Six a year are needed of the housing that holds a boat's thrust bearing, a double-row ball bearing 62 mm outside and 23.8 mm wide. From its open end, which is the datum, it is screwed against a flat steel plate 128 mm high with four M8 threads on a 98 mm circle, and that plate holds the bearing from behind. At the other end a bearing nut, 45 mm across and 7 mm long, turns on the shaft directly beyond the bearing. Going ahead, the shaft pushes the bearing away from the plate with up to 6.5 kN; the air is damp and salty.

Going ahead, all the thrust tries to push the bearing out through the far end, so that end needs a lip. I turn the housing from 6061-T6 in one piece.

The bore is 62 mm and exactly as deep as the bearing, 23.8 mm, so the plate and the lip hold the outer ring between them. The lip is 6 mm thick with a 54 mm opening: it clears the 45 mm nut and still overlaps the ring by 4 mm all round. At 6.5 kN the ring presses on it with 9 MPa, and the shear at its root is 6,500 N / (3.14 x 62 x 6) = 5.6 MPa.

The flange is 120 mm across and 12 mm thick. The barrel behind it is 80 mm across, which leaves the 13 mm screw heads 2.5 mm of clearance. Four 9 mm holes take the screws. Anodising protects the aluminium where it meets stainless steel in salt air.

The model, in OpenSCAD:

```openscad
// Thrust housing.

$fn = 192;

CLEAR_M8 = 9;

BEARING = [30, 62, 23.8];  // 3206
HOUSING_BOLTS = ring(98, 4, 45);

eps = 0.01;

function ring(d, count, first = 0) =
    [for (k = [0 : count - 1]) let (a = first + 360 * k / count) d / 2 * [cos(a), sin(a)]];

// The half section (radius, z) of a round piece.
module turned(outline) {
    rotate_extrude() polygon(outline);
}

bore = BEARING[1] / 2;
deep = BEARING[2];
height = deep + 6;

housing_section = [
    [bore + 0.8, 0], [59, 0], [60, 1], [60, 11], [59, 12], [40, 12],
    [40, height - 1], [39, height], [27, height], [27, deep],
    [bore, deep], [bore, 0.8]
];

module housing() {
    difference() {
        turned(housing_section);
        for (p = HOUSING_BOLTS)
            translate([p[0], p[1], -eps])
                cylinder(d = CLEAR_M8, h = height + 2 * eps);
    }
}

housing();
```
